This case holds the gears and oil of a milling head. Datum: spindle axis on the head's top face; x right, y back, z up.

The head has a 70 mm socket and M8 holes at x ±55, y −62 and 108; its top is 146 mm wide and ends at y 120. Bearings: on the axis 68 x 15 from z 6, over a 62 mm seal; at y 79 and 149, 40 x 12 from z 7. Gears sweep x ±57, y −57 to 185.

The lid meets it at z 147.5: M6 screws at x ±121, y −90, 70, 230; 6 mm dowels at (−121, −40), (121, 200). Two 14 mm lever shafts run from x 129 to 73 at y 24 and 173, z 85. Each needs an M8 ball catch 18 mm in front and a 3 mm stop pin 10.5 mm below.

Oil stands at z 124. Torque peaks at 115 N m. 200 a year.

An oil-tight tub with thick bosses in thin walls suits sand-cast iron at 200 a year. It is open at the top, so one core forms the inside. Walls and floor are 7 mm.

The lower bearings are bored from above in one setting, which keeps the three axes true to each other. A 69.95 mm spigot, 4 mm high, centres the case in the head. The M8 screws go in from inside, under oil, so their seats are spot-faced for sealing rings.

The rear shaft stands behind the head, so a thick foot under the floor runs on to carry its bearing. Beside the foot the floor overhangs the head; there, at x −105, the G1/4 drain can be reached from below. A seat left as cast is too rough for the plug's seal and can weep oil, so it has a spot-face 21 mm wide and 1 mm deep, which leaves 6 mm of thread. A G1/2 sight glass sits at the oil's level in the back wall.

Each lever shaft runs in a 56 mm long boss, which steadies it without bushes. The ball catches go in from outside, through holes beside the shafts that are plugged afterwards.

The part in FreeCAD (millimetres):

```python
"""Speed case."""

from math import copysign, cos, radians, sin, tan
import FreeCAD as App
import Part
from FreeCAD import Vector

X, Y, Z = Vector(1, 0, 0), Vector(0, 1, 0), Vector(0, 0, 1)
RUN = 0.05
SEAT = 0.01
DRAFT, STOCK, SKIN, CORNER = 1.05, 4, 2, 6  # castings: degrees, machining stock on large and small ones, inside radius
CLEAR = {3: 3.4, 4: 4.5, 5: 5.5, 6: 6.6, 8: 9, 10: 11, 12: 13.5, 16: 17.5}
GASKET = 0.5
SHIFT_SWING = 60
SHIFT_STOP_R = 10.5
END_PLAY = 0.2
CRANK_T = 10
SHIFTER_SHAFT = (14, 66, 22, 4)
PLUNGER = (8, 16, 4.5, 1.3)
CRANK_DETENT_R = 18
HEAD_HALF = 67
HEAD_YS = (-80, 120)
SPEED_HALF = 131
SPEED_YS = (-100, 240)
SPEED_H = 148
SPEED_FOOT = 9
SPEED_WALL = 7
SPEED_M = 2
SHIFTER_Z = 85
FIRST_SUM = 70
SECOND_SUM = 79
CORE_PLUG = (10, 4)  # shuts the hole behind each detent
OIL_LEVEL = 124


def at(point=(0, 0, 0), way=Z, turn=0):
    """A place whose z points along way, turned about it."""
    side = Y if abs(way.x) > 0.99 else X
    rotation = App.Rotation(side, way.cross(side), way, "ZXY")
    return App.Placement(Vector(*point), rotation * App.Rotation(Z, turn))


def polar(r, angle):
    return r * cos(radians(angle)), r * sin(radians(angle))


def grid(z, us, vs):
    return [at((u, v, z)) for v in vs for u in us]


def lifted(places, height):
    return [place * at((0, 0, height)) for place in places]


def outline(us, vs, z, r=0):
    """A rectangle between limits, with rounded corners."""
    (x0, x1), (y0, y1) = us, vs
    if not r:
        return Part.makePolygon([Vector(x0, y0, z), Vector(x1, y0, z), Vector(x1, y1, z), Vector(x0, y1, z), Vector(x0, y0, z)])
    q = r * (1 - cos(radians(45)))
    arcs = [
        (Vector(x1 - r, y0, z), Vector(x1 - q, y0 + q, z), Vector(x1, y0 + r, z)),
        (Vector(x1, y1 - r, z), Vector(x1 - q, y1 - q, z), Vector(x1 - r, y1, z)),
        (Vector(x0 + r, y1, z), Vector(x0 + q, y1 - q, z), Vector(x0, y1 - r, z)),
        (Vector(x0, y0 + r, z), Vector(x0 + q, y0 + q, z), Vector(x0 + r, y0, z)),
    ]
    edges = []
    for arc, following in zip(arcs, arcs[1:] + arcs[:1]):
        edges += [Part.Arc(*arc).toShape(), Part.makeLine(arc[2], following[0])]
    return Part.Wire(edges)


def block(xs, ys, zs, r, along=Z):
    """A block between limits; the edges along one axis are rounded."""
    xs, ys, zs = sorted(xs), sorted(ys), sorted(zs)
    box = Part.makeBox(xs[1] - xs[0], ys[1] - ys[0], zs[1] - zs[0], Vector(xs[0], ys[0], zs[0]))
    edges = [e for e in box.Edges if abs(e.tangentAt(e.FirstParameter).dot(along)) > 0.99]
    return box.makeFillet(r, edges)


def slope(height, draft=DRAFT):
    return abs(height) * tan(radians(draft))


def inset(limits, by):
    """Limits moved inward."""
    return limits[0] + by, limits[1] - by


def drafted(us, vs, z, height, r=0, edge=0, draft=DRAFT):
    """An outline that narrows as it rises (or sinks) from z; edge rounds its far end."""
    by, end = slope(height, draft), z + height
    lump = Part.makeLoft([outline(us, vs, z, r), outline(inset(us, by), inset(vs, by), end, r)], True, True)
    if edge:
        lump = lump.makeFillet(edge, [e for e in lump.Edges if abs(e.CenterOfMass.z - end) < 0.001])
    return lump


def holes(places, *steps):
    """At each place, diameters to their depths along -z; a negative depth is a counterbore above it."""
    return [
        Part.makeCylinder(d / 2, abs(depth), place.multVec(Vector(0, 0, -max(depth, 0))), place.Rotation.multVec(Z))
        for d, depth in steps
        for place in places
    ]


LAY, INPUT = at((0, SPEED_M * SECOND_SUM / 2, 0)), at((0, SPEED_M * (FIRST_SUM + SECOND_SUM) / 2, 0))
SPEED_SCREWS = grid(18, (-55, 55), (-62, 108))
LID_SCREWS = grid(SPEED_H + 5, (10 - SPEED_HALF, SPEED_HALF - 10), (SPEED_YS[0] + 10, 70, SPEED_YS[1] - 10))
LID_DOWELS = [at((s * (SPEED_HALF - 10), y, SPEED_H)) for s, y in ((-1, -40), (1, 200))]
BEARINGS = lifted([LAY, INPUT], 7)
SHIFTERS = [at((SPEED_HALF - 2, y + 24, SHIFTER_Z), X, turn) for y, turn in ((0, 150), (INPUT.Base.y, 210))]
SHIFTER_STOPS = [hub * at((*polar(SHIFT_STOP_R, 90 + way * SHIFT_SWING / 2), 0)) for hub, way in zip(SHIFTERS, (1, -1))]
SHIFTER_DETENTS = [
    hub * at((*polar(CRANK_DETENT_R, way * SHIFT_SWING / 2), CRANK_T + END_PLAY - SHIFTER_SHAFT[1]), -Z)
    for hub, way in zip(SHIFTERS, (1, -1))
]
DETENT_PLUGS = lifted(SHIFTER_DETENTS, -50)
SPEED_DRAIN = at((-105, 20, SPEED_FOOT + 1), -Z)  # on its spot-face, 1 deep in the floor
SIGHT_GLASS = at((-70, SPEED_YS[1] - 2.5, OIL_LEVEL), Y)
SPEED_XS = (-SPEED_HALF, SPEED_HALF)


def speed_case_form():
    """Cast with its open side down."""
    body = drafted(SPEED_XS, SPEED_YS, SPEED_H + SKIN, SPEED_FOOT - SPEED_H - SKIN, 8, 4)
    foot = drafted((-HEAD_HALF - 6, HEAD_HALF + 6), (HEAD_YS[0], INPUT.Base.y + 30), SPEED_FOOT, -SPEED_FOOT - SKIN, 4, draft=3)
    boss = Part.makeCone(74 / 2 + slope(4, 3), 74 / 2, 4, Vector(0, 0, -SKIN), -Z)
    return body.fuse(foot).fuse(boss).removeSplitter()


def speed_case_hollow():
    floor = SPEED_FOOT + SPEED_WALL
    core = drafted(inset(SPEED_XS, SPEED_WALL), inset(SPEED_YS, SPEED_WALL), SPEED_H + 12, floor - SPEED_H - 12)
    core = core.makeFillet(CORNER, core.Edges)
    solids = []
    for x, y, _ in (place.Base for place in LID_SCREWS + LID_DOWELS):
        ends = (y - (20 if y < SPEED_YS[0] + 20 else 9), y + (20 if y > SPEED_YS[1] - 20 else 9))
        solids.append(block((x - copysign(9, x), 2 * x), ends, (SPEED_H - 26, SPEED_H + 12), 8))
    solids += holes(lifted(SPEED_SCREWS, 1), (24, 5))
    for place, d, top in ((at(), 84, 21), (LAY, 54, 19), (INPUT, 54, 19)):
        solids += holes(lifted([place], top), (d, top))
    for hub, detent in zip(SHIFTERS, SHIFTER_DETENTS):
        solids.append(block((detent.Base.x, SPEED_HALF), (detent.Base.y - 9, hub.Base.y + 15), (SHIFTER_Z - 15, SHIFTER_Z + 13), 8, X))
    solids += holes([SIGHT_GLASS], (34, 10))
    return core.cut(solids).fuse(Part.makeCylinder(54 / 2, 30, Vector(0, 0, -4 - SKIN))).removeSplitter()


form, hollow = speed_case_form(), speed_case_hollow()
case = form.cut(hollow)

# its spigot locates it in the head
spigot = Part.makeCylinder((70 - RUN) / 2, 4, Vector(0, 0, -4))
case = case.common(spigot.fuse(Part.makeCylinder(3 * SPEED_HALF, SPEED_H - GASKET)))

case = case.cut([
    Part.makeCylinder((62 - SEAT) / 2, 10, Vector(0, 0, -4)),
    Part.makeCylinder((68 - SEAT) / 2, 15, Vector(0, 0, 6)),
])
case = case.cut(
    holes(SHIFTERS, (32, -STOCK), SHIFTER_SHAFT[:2])
    + holes(SHIFTER_STOPS, (3, 7))
    + holes(SHIFTER_DETENTS, (PLUNGER[0], 20))
    + holes(lifted(SHIFTER_DETENTS, -20), (CLEAR[8], 40))
    + holes(DETENT_PLUGS, (CORE_PLUG[0], 12))
    + holes(BEARINGS, (40 - SEAT, -12), (30, 1))
    + holes(SPEED_SCREWS, (CLEAR[8], 18))
    + holes(lifted(SPEED_SCREWS, -1), (16, -3))
    + holes(LID_SCREWS, (6, 26))
    + holes(LID_DOWELS, (6 - SEAT, 14))
    + holes([SPEED_DRAIN], (21, -STOCK), (13.16, 7))
    + holes([SIGHT_GLASS], (33, -STOCK), (20.96, 10))
)

result = case.removeSplitter()
Part.show(result)
```
